Inside a pallet lifter a slide runs back and forth on steel rollers. The aluminium floor is too soft for them, so each side needs a running surface. 600 a year, ungreased, in dry halls.

Datum: a point on the floor, 11 mm in front of the lifter's middle and 163 mm to the side of it; x outward, y along.

- Four rollers per side, 19 mm in diameter. Their treads cover x 2.9 to 13.3.
- Contact runs from y −332.5 to 307.5, overruns included.
- One roller may carry 1.35 kN.
- The floor supports the piece everywhere and has M4 threads at x −7, y ±63, ±189, ±315.
- A bar slides above x −8 to 2, with its underside 5 mm over the floor.
- A beam moves up and down at x 16.

The roller's contact pressure chooses the steel. With 1.35 kN on a 10.4 mm tread of 9.5 mm radius it is 0.418 × √(130 × 210,000 / 9.5) = 710 MPa. Mild steel starts to yield below the surface at about 420 MPa. Wear steel of 450 HB stands well above that and needs no heat treatment.

The strip is laser-cut from hard plate and ground on both faces, so it lies flat and all rollers share one level. At 4 mm it holds the screw heads, which sink 2.5 mm, and stays 1 mm under the sliding bar.

It is 30 mm wide to keep the screws beside the rollers' path: the countersinks end 5.4 mm short of the treads. At 670 mm long it extends 2.5 mm beyond the furthest contact at one end. Both ends are alike, so the fitter can turn the strip to suit either side.

The model, in build123d:

```python
"""Track."""

from build123d import *

PITCH = {3: 0.5, 4: 0.7, 5: 0.8, 6: 1.0, 8: 1.25}
CLEAR = {3: 3.4, 4: 4.5, 5: 5.5, 6: 6.6, 8: 9.0}
SINK = {d: 2.24 * d for d in PITCH}
TRACK = (30, 670, 4)
TRACK_R = 3
TRACK_SCREWS = [(-7, 126 * (k - 2.5)) for k in range(6)]

with BuildPart() as part:
    with BuildSketch():
        RectangleRounded(*TRACK[:2], TRACK_R)
    extrude(amount=TRACK[2])
    with Locations(*[(x, y, TRACK[2]) for x, y in TRACK_SCREWS]):
        CounterSinkHole(CLEAR[4] / 2, SINK[4] / 2, TRACK[2], 90)

result = part.part
```
